This fixed plate seals a vacuum chamber that slides up and down in front of it, and lets an ion beam through. One a machine, 50 a year.

Datum: beam axis on the sliding face; x across, y vertical.
- The slide covers x ±150, 1 mm in front, pressed on with 9.3 kN.
- Three oval rings, 6 wide and 4 thick: straights of 370 along y, centre-line radii 50, 70, 90. Behind each lies a 5.33 cord, to be squeezed about 14%.
- Both spaces between rings are pumped through M10 x 1 fittings at the back.
- Bearing strips 12 x 540 x 4 at x ±102.5.
- Back face 30 behind the datum. On it, bearing blocks 104 x 80 at (±215, ±245): M8 at (±40, ±25) and 8 mm dowels at ±40 from each centre.
- Beam tube: six M6 on a 145 circle.
- Columns behind: M10 threads at x ±120, y ±80 and ±240.
- Graphite insert from behind: flange 60, neck 32 and 13.5 long, M4 at x ±23.

Everything here is a groove, pocket or hole that must agree with one flat face, so I mill it from 6061 tooling plate on a vacuum table. The bearing blocks reach 267 and 285 mm from the beam, which makes the plate 540 x 580. Its 30 mm thickness is given.

The ring grooves are 7.6 deep. A ring that stands 1 mm proud leaves 4.6 mm for its 5.33 cord, a squeeze of 14%. Pumped grooves 8 wide and 6 deep fit between them with walls of 2.9 mm. Each opens to its own port at an end of the oval, one at the top and one at the bottom.

The strip pockets are 3 mm deep, so 4 mm strips hold the slide exactly 1 mm off. The column screws go in from the front, under the moving slide; their counterbores are 11 deep, which sinks the M10 heads 1 mm below the face.

The insert's 60 mm seat is 16 deep from the back, so it can be changed without moving the slide.

CAD program (build123d, mm):

```python
"""Seal plate."""

from functools import cache
from math import cos, radians, sin
from build123d import *

UP = (0, 0, 1)
DOWN = (0, 0, -1)
RIGHT = (1, 0, 0)
BACK = (0, 1, 0)


def circle_of(count, radius, z, first=0):
    return [(radius * cos(radians(first + 360 * k / count)), radius * sin(radians(first + 360 * k / count)), z) for k in range(count)]


def grid_of(xs, ys, zs):
    return [(x, y, z) for x in xs for y in ys for z in zs]


def both(size, middle=0):
    return middle - size, middle + size


PITCH = {3: 0.5, 4: 0.7, 5: 0.8, 6: 1, 8: 1.25, 10: 1.5, 12: 1.75}
CLEARANCE = {3: 3.4, 4: 4.5, 5: 5.5, 6: 6.6, 8: 9, 10: 11, 12: 13.5}
COUNTERBORE = {4: 8, 5: 10, 6: 11, 8: 15, 10: 18, 12: 20}
DOWEL_GRIP = 0.02
LEAD_IN = 0.5
SEAL_GAP = 1
SEAL_PLATE_T = 30
SEAL_PLATE_W = 540
SEAL_PLATE_L = 580
SEAL_RADII = (50, 70, 90)
SEAL_STRAIGHT = 370
WEAR_W = 6
WEAR_GROOVE = 7.6
STRIP_X, STRIP, STRIP_R = 102.5, (12, 540, 4), 2.5  # the air presses the slide on with 9.3 kN: the three rings take 3.1 kN of it, two bearing strips take the other 6.2 kN at 0.48 MPa and keep the gap, with 370 N of drag
PUMP_RADII, PUMP_GROOVE = (60, 80), (8, 6)  # grooves between the rings, wide and deep
APERTURE_SEAT = (60, 16)
APERTURE_NECK = 32
APERTURE_SCREWS = grid_of(both(23), [0], [SEAL_PLATE_T - APERTURE_SEAT[1]])
COLUMN_X = 120
COLUMN_SCREWS = grid_of(both(COLUMN_X), (-240, -80, 80, 240), [11])
SHAFT_X = 215
BLOCK_YS, BLOCK_SCREWS, BLOCK_DOWELS = both(245), grid_of(both(40), both(25), [0]), grid_of(both(40), [0], [0])
BEAM_TUBE_SCREWS = circle_of(6, 72.5, 16, 30)
PUMP_PORTS = [(0, side * (SEAL_STRAIGHT / 2 + radius), 0) for side, radius in zip((1, -1), PUMP_RADII)]


def section(points, edge=LEAD_IN):
    """Half section of a turned piece from (radius, z) corners. Square outer corners get a lead-in chamfer; a third value sets its size."""
    turn = sum(a[0] * b[1] - b[0] * a[1] for a, b in zip(points, [*points[1:], points[0]]))
    corners = []
    for before, corner, after in zip([points[-1], *points], points, [*points[1:], points[0]]):
        here, size = Vector(corner[:2]), corner[2] if len(corner) > 2 else edge
        back, on = Vector(before[:2]) - here, Vector(after[:2]) - here
        if size and here.X and abs(back.dot(on)) < 1e-6 and on.cross(back).Z * turn > 0 and min(back.length, on.length) > size + 0.35:
            corners += [here + back.normalized() * size, here + on.normalized() * size]
        else:
            corners.append(here)
    return Plane.XZ * Face(Wire.make_polygon(corners))


def outline(points, plane=Plane.XY):
    """A flat outline from (x, y) or (x, y, corner radius)."""
    with BuildSketch() as sketch:
        with BuildLine():
            Polyline(*[p[:2] for p in points], close=True)
        make_face()
        for x, y, radius in (p for p in points if len(p) > 2):
            fillet(sketch.vertices().sort_by_distance((x, y, 0))[0], radius)
    face = sketch.face()
    return plane * (face if face.normal_at().Z > 0 else -face)


def racetrack(straight, radius, width, z, y=0):
    """A band of this width round an oval that runs along y."""
    with BuildSketch() as sketch:
        SlotCenterToCenter(straight, 2 * radius + width, rotation=90)
        SlotCenterToCenter(straight, 2 * radius - width, rotation=90, mode=Mode.SUBTRACT)
    return Pos(0, y, z) * sketch.face()


def block(xs, ys, zs, radius=0, mode=Mode.ADD):
    """A box between limits, its upright edges rounded."""
    extrude(outline([(x, y, radius)[: 3 if radius else 2] for x, y in ((xs[0], ys[0]), (xs[1], ys[0]), (xs[1], ys[1]), (xs[0], ys[1]))], Plane.XY.offset(zs[0])), zs[1] - zs[0], mode=mode)


def facing(point, way):
    """A place at the point whose -z runs along the way."""
    return Plane(origin=point, x_dir=BACK if abs(way[0]) > 0.9 else RIGHT, z_dir=-Vector(way)).location


def drill(points, way, steps):
    """Holes from the points along the way; steps are (diameter, depth) corners of the hole's wall."""
    cutter = Solid.revolve(section([(0, 0), *[(d / 2, -depth) for d, depth in steps], (0, -steps[-1][1])], 0), 360, Axis.Z)
    add([facing(p, way) * cutter for p in points], mode=Mode.SUBTRACT)


class Hole(list):
    """The corners of a hole's wall, with its thread (size, pitch) or its H7 fit."""

    def __init__(self, wall, thread=None, fit=False):
        super().__init__(wall)
        self.thread, self.fit = thread, fit


def plain(d, depth):
    return Hole([(d, 0), (d, depth)])


def reamed(d, depth):
    return Hole(plain(d, depth), fit=True)


def dowelled(d, depth):
    return reamed(d - DOWEL_GRIP, depth)


def tapped(size, depth, pitch=None, passage=None, room=2.5):
    """A blind thread with its core hole, which runs on for room pitches, and a passage (diameter, depth) beyond it."""
    pitch = pitch or PITCH[size]
    core, end = round(size - pitch + 0.001, 1), depth + room * pitch
    return Hole([*plain(size, depth), (core, depth), (core, end), *([(passage[0], end), passage] if passage else [])], (size, pitch))


def counterbored(size, seat, depth):
    return Hole([*plain(COUNTERBORE[size], seat), (CLEARANCE[size], seat), (CLEARANCE[size], depth)])


def at_z(points, z):
    return [(p[0], p[1], z) for p in points]


def moved(points, x=0, y=0, z=0):
    return [(p[0] + x, p[1] + y, p[2] + z) for p in points]


@cache
def make_seal_plate():
    """About the beam; z = 0 is the face with the three rings and the two pumped grooves between them."""
    with BuildPart() as p:
        block(both(SEAL_PLATE_W / 2), both(SEAL_PLATE_L / 2), (0, SEAL_PLATE_T), 10)
        for radius in SEAL_RADII:
            extrude(racetrack(SEAL_STRAIGHT, radius, WEAR_W + 0.2, 0), WEAR_GROOVE, dir=UP, mode=Mode.SUBTRACT)
        for radius in PUMP_RADII:
            extrude(racetrack(SEAL_STRAIGHT, radius, PUMP_GROOVE[0], 0), PUMP_GROOVE[1], dir=UP, mode=Mode.SUBTRACT)
        for x in both(STRIP_X):
            block(both(STRIP[0] / 2 + 0.1, x), both(STRIP[1] / 2 + 0.4), (0, STRIP[2] - SEAL_GAP), STRIP_R, Mode.SUBTRACT)
        drill([(0, 0, SEAL_PLATE_T)], DOWN, plain(*APERTURE_SEAT))
        drill([(0, 0, 0)], UP, plain(APERTURE_NECK, SEAL_PLATE_T - APERTURE_SEAT[1]))
        drill(APERTURE_SCREWS, DOWN, tapped(4, 8))
        drill([q for x in both(SHAFT_X) for y in BLOCK_YS for q in moved(BLOCK_DOWELS, x, y, SEAL_PLATE_T)], DOWN, dowelled(8, 10))
        drill(at_z(COLUMN_SCREWS, 0), UP, counterbored(10, COLUMN_SCREWS[0][2], SEAL_PLATE_T))
        drill([q for x in both(SHAFT_X) for y in BLOCK_YS for q in moved(BLOCK_SCREWS, x, y, SEAL_PLATE_T)], DOWN, tapped(8, 19))
        drill(at_z(BEAM_TUBE_SCREWS, SEAL_PLATE_T), DOWN, tapped(6, 13))
        drill(at_z(PUMP_PORTS, SEAL_PLATE_T), DOWN, tapped(10, 10, 1, (6, SEAL_PLATE_T)))
    return p.part


def thread(male, d, z_from, z_to, at=((0, 0),), pitch=None):
    return [{"male": male, "d": d, "pitch": pitch or PITCH[d], "from": [p[0], p[1], z_from], "to": [p[0], p[1], z_to]} for p in at]


result = make_seal_plate()
```
